This is one of the upright boards beside the upper doorway of a cat house, in a wall whose top follows the roof.

- It stands on a level rail and ends under a rail that rises forward at 5 degrees. Both have grooves 8.6 mm wide and 7 mm deep.
- Its share of the row is 62 mm wide. The opening there is 288.2 mm high at the rear limit and 293.7 mm at the front limit.
- The board behind brings a tongue 2.5 mm thick, reaching 7.5 mm past the rear limit. The board in front has a groove 3 mm wide and 7 mm deep, starting 1.5 mm beyond the front limit.
- Moisture ranges from 8 to 20%; joints must stay covered and the frame unstressed.
- Cats lean on it; rain strikes the outer face.
- 10,000 a year.

I take 8 mm spruce with the grain upright. The body is 59 mm wide, 1.5 mm inside each limit, so every seam is 3 mm, wider than the roughly 2 mm that a board swells from 8 to 20%.

The rear edge has a groove 3 mm wide and 7 mm deep. The front edge has a tongue 2.5 mm thick and 7 mm long, so 4 mm of it stays engaged across the seam, and its end room is 3 mm, as much as the seam. A 9 mm tongue would have 1 mm of end room: the swelling would use that up about 1 mm too soon, and the tongues would then press on the groove floors and push the frame apart.

The incoming tongue must be as short. Reaching 7.5 mm past the rear limit, it is 9 mm long and has only 1 mm of end room in my groove. I ask the designer of the board behind to shorten it to 7 mm, so that it reaches 5.5 mm past the limit and has 3 mm too. The other boards of the row need the same 7 mm tongue and 7 mm groove, so one profile serves them all.

Only the top differs from a square board. It is sawn at 5 degrees, about 301 mm high at the rear edge and 306 mm at the front. That is the opening plus both grooves less 1.5 mm, so the ends keep clear of the groove floors. The slope also fixes which way round the board goes: its tongue must point to the high side. The profile is moulded in long lengths, and the slope costs only one angled saw cut.

The part in CadQuery (millimetres):

```python
"""Raked board E."""

from math import cos, radians, tan
import cadquery as cq

DEPTH = 520
HEIGHT = 880
SLOPE = 5
THICK = 20
FACE = 30
SIDE = DEPTH - 2 * THICK                           # width of a side frame
SIDE_SPAN = SIDE - 2 * FACE
RAKED = FACE / cos(radians(SLOPE))                 # plumb height of a sloping rail
BOARD_T = 8
GROOVE, ROOM = 7, 1.5                              # groove depth, room for swelling outdoors
PITCH, SEAM = 62, 3                                # wall boards
TONGUE, TONGUE_T, TONGUE_SLOT = 7, 2.5, 3          # the groove is as deep as the tongue is long
FLOOR_Z = 488                                      # underside
PLANK_T = 9
SLOT_GAP = 5
UPPER_Z = FLOOR_Z + 2 * PLANK_T + SLOT_GAP         # underside of the upper right panel


def roof(y):
    """Height of the wall tops."""
    return HEIGHT - (y + DEPTH / 2) * tan(radians(SLOPE))


def board_u(i, span):
    """Where board i of a row begins."""
    return span / 2 - (round(span / PITCH) - i) * PITCH


i = 4

u = board_u(i, SIDE_SPAN)

clear = roof(-u) - RAKED - (UPPER_Z + FACE)
length = clear + 2 * GROOVE - ROOM
left, right = SEAM / 2, PITCH - SEAM / 2
blank = length + FACE

# Tongued and grooved board
body = (
    cq.Workplane("XY")
    .center((left + right) / 2, 0)
    .rect(right - left, BOARD_T)
    .extrude(blank)
)
tongue = cq.Workplane("XY").center(right, 0).rect(2 * TONGUE, TONGUE_T).extrude(blank)
groove = (
    cq.Workplane("XY")
    .center(left, 0)
    .rect(2 * TONGUE, TONGUE_SLOT)                 # leaves end room as wide as the seam
    .extrude(blank)
)

# Raked top end
reach = 2 * PITCH
waste = (
    cq.Workplane("XZ")
    .polyline([
        (0, length),
        (reach, length + reach * tan(radians(SLOPE))),
        (reach, length + 2 * FACE),
        (0, length + 2 * FACE),
    ])
    .close()
    .extrude(BOARD_T, both=True)
)

result = body.union(tongue).cut(groove).cut(waste)
```
